- Passes a finger's press on a toy robot's crown to a switch inside the head.
- Datum: tip of the switch's plunger at rest, on the button's axis, heights upward.
- Switch: plunger 3.5 mm across, clicks at 1.6 N after 0.25 mm and bottoms there. It may sit 0.3 high or low.
- Head shells, closed round the button from front and back: a shelf at 2.85 with a 4.7 mm hole; above it a space 9.5 mm across up to a ceiling at 4.85; then a 7.3 mm hole to the crown at 6.95.
- A knock on the crown must not press it, and a hard push must end on the shelf, not on the switch.
- It must not fall out.
- 200,000 a year, white like the head.

The button is a stepped round piece in ABS, the head's own material, so the white matches.

A 9 mm flange, 0.9 mm thick, can't pass the 7.3 mm hole and keeps it in. The flange's height settles the travel. Its underside is at 3.65, which leaves about 0.3 mm of play above for a switch that sits high. Below are about 0.8 mm to the shelf: 0.25 for the click, 0.3 for a switch that sits low, 0.15 for the rubber under the stem, and a little over, which a 1 mm flange would use up.

The plunger bottoms at its click, so with ABS right down to it a hard push would end on the switch, 0.55 mm short of the shelf (0.25 with a low switch, 0.85 with a high one). So the stem ends 2 mm above the plunger, with a rubber disc 4 mm across, 2 mm thick and of 50 Shore A glued under it. The disc bears on the ring round the stem's core: the click squeezes it by about 0.15 mm, and the shelf takes the push before the switch bears more than about 25 N, a load to check against the switch's data sheet.

The top is 7 mm across and ends at 6.4, so it lies 0.55 mm below the crown, out of the way of a knock.

A 4.2 mm stem reaches down to the disc. It is cored with a 2 mm hole to within 1.6 mm of the top, so that the middle of the visible face doesn't sink. Round the core the ABS is still 2.6 mm thick, and the face may sink slightly there unless the mould is held long enough under pressure.

CAD program (FreeCAD, mm):

```python
"""Button, upright. Heights count from the head's middle: the tip of the switch's plunger, the brief's datum, is at z = 19.35."""

import math

import FreeCAD as App
import Part
from FreeCAD import Vector

HEAD_ROWS = [  # x, bottom, top, depth of the face and of the back, lean of the section
    (0, -26.3, 26.3, 25.2, 24.8, 0), (6, -26, 25.8, 24.7, 24.3, 0), (11, -24.9, 24.2, 23.2, 22.9, 0.5),
    (15, -23.1, 21.7, 21, 20.8, 1), (18, -20.7, 18.7, 18.6, 18.4, 2), (19.9, -18.6, 15.1, 16.5, 16.2, 3),
    (21.2, -16.2, 11, 13.8, 13.8, 3.5)]
BUTTON_D = 7
BUTTON_FLANGE_D = 9
BUTTON_Z = 24.2
BUTTON_PLAY = 0.3
BUTTON_FLANGE_T, BUTTON_STEM, BUTTON_SUNK = 0.9, 4.2, 0.55  # its top lies below the crown, safe from a knock
BUTTON_PAD = 2  # thickness of the rubber disc glued under the stem, which yields until the flange meets the shelf
FLANGE_Z = BUTTON_Z - BUTTON_PLAY - BUTTON_FLANGE_T
SWITCH_Z = 15.5
SWITCH_TIP = 3.85


def outline(corners):
    """A polygon; a third number rounds that corner."""
    points = [Vector(c[0], 0, c[1]) for c in corners]
    bends = []  # each corner as one point, or as the start, middle and end of its arc
    for i, corner in enumerate(corners):
        p = points[i]
        if len(corner) == 2:
            bends.append([p])
            continue
        radius = corner[2]
        a = (points[i - 1] - p).normalize()
        b = (points[(i + 1) % len(points)] - p).normalize()
        half = a.getAngle(b) / 2
        setback = radius / math.tan(half)
        middle = (a + b).normalize() * (radius / math.sin(half) - radius)
        bends.append([p + a * setback, p + middle, p + b * setback])

    edges = []
    for i, bend in enumerate(bends):
        edges.append(Part.LineSegment(bends[i - 1][-1], bend[0]).toShape())
        if len(bend) == 3:
            edges.append(Part.Arc(*bend).toShape())
    return Part.Face(Part.Wire(edges))


def turned(profile):
    """A profile of (radius, height) revolved about the z axis."""
    return outline(profile).revolve(Vector(0, 0, 0), Vector(0, 0, 1), 360)


top, r, flange, tip = HEAD_ROWS[0][2] - BUTTON_SUNK, BUTTON_D / 2, BUTTON_FLANGE_D / 2, SWITCH_Z + SWITCH_TIP + BUTTON_PAD
button = turned([(0, top - 0.15), (r - 0.05, top, 0.4), (r, FLANGE_Z + BUTTON_FLANGE_T), (flange, FLANGE_Z + BUTTON_FLANGE_T), (flange, FLANGE_Z),
                 (BUTTON_STEM / 2, FLANGE_Z), (BUTTON_STEM / 2 - 0.1, tip), (1, tip), (0.9, top - 1.6), (0, top - 1.6)])

result = button
Part.show(result)
```
